On each rotor of a toy quadcopter, this piece joins a thin steel shaft to a replaceable propeller. Heights run up the rotor's axis from the body's seam.
- The shaft stays in it for good: 1.97 mm up to 10.8 mm, a groove of 1.7 mm to 11.6 mm, then a knurl of 2.1 mm to its end at 13.6 mm.
- At rest it stands on a bronze bush, 5 mm across with a 2 mm bore, whose top is at 7.0 mm.
- The propeller's hub is 6.2 mm outside, with its foot at 8.0 mm and room inside up to 18.4 mm. Its bore will be made to suit.
- A parent fixes the propeller with one 1.4 × 4 mm screw from the side, at 15 mm.
- It passes on 4.8 mN m and 0.43 N of lift at 6,200 rpm.
- Make 800,000 a year.

A press fit on so thin a shaft could creep, so the piece is moulded over it in acetal. The plastic fills the groove, which takes the lift, and grips the knurl, which takes the torque.

The stem is 4 mm across. That leaves about 0.9 mm of plastic round the knurl and about 1 mm of wall in the propeller's hub; a thicker stem would rob the hub. One side is flatted, 1.6 mm from the axis, so that the propeller can't slip round and its screw hole meets the pilot hole. About 0.5 mm of plastic remains over the knurl there.

The 1.1 mm pilot hole crosses above the shaft's end, so the screw bites only into plastic. A side core forms it. At the foot a collar of 5.2 mm, 1 mm high, rests on the bush and carries the propeller. The stem tapers 0.6 degrees and its top edge is bevelled, so that a new propeller slides on easily.

The model, in build123d:

```python
"""Adapter."""

import math
from functools import cache
from build123d import *

DRAFT, FINE_DRAFT = 1.0, 0.6
GEAR_Z = -13.2
GEAR_WEB = 1
TOWER_TOP = 7
BUSH_BORE = 2
LOWER_BUSH_Z = -7.5
SHAFT_D, SHAFT_WIRE, SHAFT_END_D, SHAFT_TOP = BUSH_BORE - 0.03, 2.1, 1.88, 13.6
SHAFT_GROOVE = (1.7, 10.8, 11.6)  # diameter, from, to
END_FLOAT = 0.3  # what is left when the shaft stands on the floor of the gear's bore
ADAPTER_Z, ADAPTER_D, ADAPTER_FLAT, ADAPTER_TOP, COLLAR_H = TOWER_TOP + 0.02, 4, 1.6, 18, 1
CROSS_SCREW_Z = 15


def tan(degrees):
    return math.tan(math.radians(degrees))


def rod(start, end, d):
    way = Vector(end) - Vector(start)
    return Solid.make_cylinder(d / 2, way.length, Plane(start, z_dir=way))


def oblong(x0, x1, y0, y1, z, r=0, grow=0):
    """A level rectangle with round corners."""
    face = Face(Wire.make_polygon([(x0 - grow, y0 - grow, z), (x1 + grow, y0 - grow, z), (x1 + grow, y1 + grow, z), (x0 - grow, y1 + grow, z)]))
    return (face.fillet_2d(r + grow, face.vertices()) if r else face).outer_wire()


def rib(x0, x1, y0, y1, root, tip, r=0, draft=DRAFT):
    """A drafted rib, pad or pocket along z, of that size at its tip."""
    return Solid.make_loft([oblong(x0, x1, y0, y1, root, r, abs(tip - root) * tan(draft)), oblong(x0, x1, y0, y1, tip, r)], True)


def turned(points):
    """A solid of revolution about z from (radius, height) corners."""
    return Solid.revolve(Face(Wire.make_polygon([(r, 0, z) for r, z in points])), 360, Axis.Z)


PROP_Z = ADAPTER_Z + COLLAR_H
ADAPTER_TIP_R = ADAPTER_D / 2 - (ADAPTER_TOP - PROP_Z) * tan(FINE_DRAFT)


def adapter_flat(play=0, higher=0):
    return rib(-5, 5, ADAPTER_FLAT + play, 6, ADAPTER_TOP + 1, PROP_Z + 1.2 + higher, draft=FINE_DRAFT)


HUB_TOP, SHAFT_FOOT = LOWER_BUSH_Z - END_FLOAT, GEAR_Z + GEAR_WEB


def shaft_profile(journal=SHAFT_D, groove=True):
    end, wire, (neck, low, high) = SHAFT_END_D / 2, SHAFT_WIRE / 2, SHAFT_GROOVE
    waist = [(journal / 2, low), (neck / 2, low), (neck / 2, high), (wire, high)] if groove else []
    return [(0, SHAFT_FOOT), (end - 0.2, SHAFT_FOOT), (end, SHAFT_FOOT + 0.35), (end, HUB_TOP), (journal / 2, LOWER_BUSH_Z), *waist,
            (wire, SHAFT_TOP - 0.25), (wire - 0.15, SHAFT_TOP), (0, SHAFT_TOP)]


@cache
def make_rotor_shaft():
    """Hardened, and ground from the gear up into the adapter. The lower end is smaller, so that its knurl passes the bushes. Both knurls are drawn plain, over their crests"""
    with BuildPart() as shaft:
        with BuildSketch(Plane.XZ):
            Polygon(*shaft_profile(), align=None)
        revolve(axis=Axis.Z)
    return shaft.part


def adapter_pilot():
    return rod((0, -3, CROSS_SCREW_Z), (0, 3, CROSS_SCREW_Z), 1.1)


def adapter_body():
    r = ADAPTER_D / 2
    return turned([(0, ADAPTER_Z), (r + 0.6, ADAPTER_Z), (r + 0.6, PROP_Z), (r, PROP_Z), (ADAPTER_TIP_R, ADAPTER_TOP - 0.5), (r - 0.5, ADAPTER_TOP),
                   (0, ADAPTER_TOP)]).cut(adapter_flat(), adapter_pilot())


@cache
def make_adapter():
    """It is moulded over the shaft, whose groove takes the rotor's lift and whose knurl its torque."""
    with BuildPart() as adapter:
        add(adapter_body())
        add(make_rotor_shaft(), mode=Mode.SUBTRACT)
    return adapter.part


result = make_adapter()
```
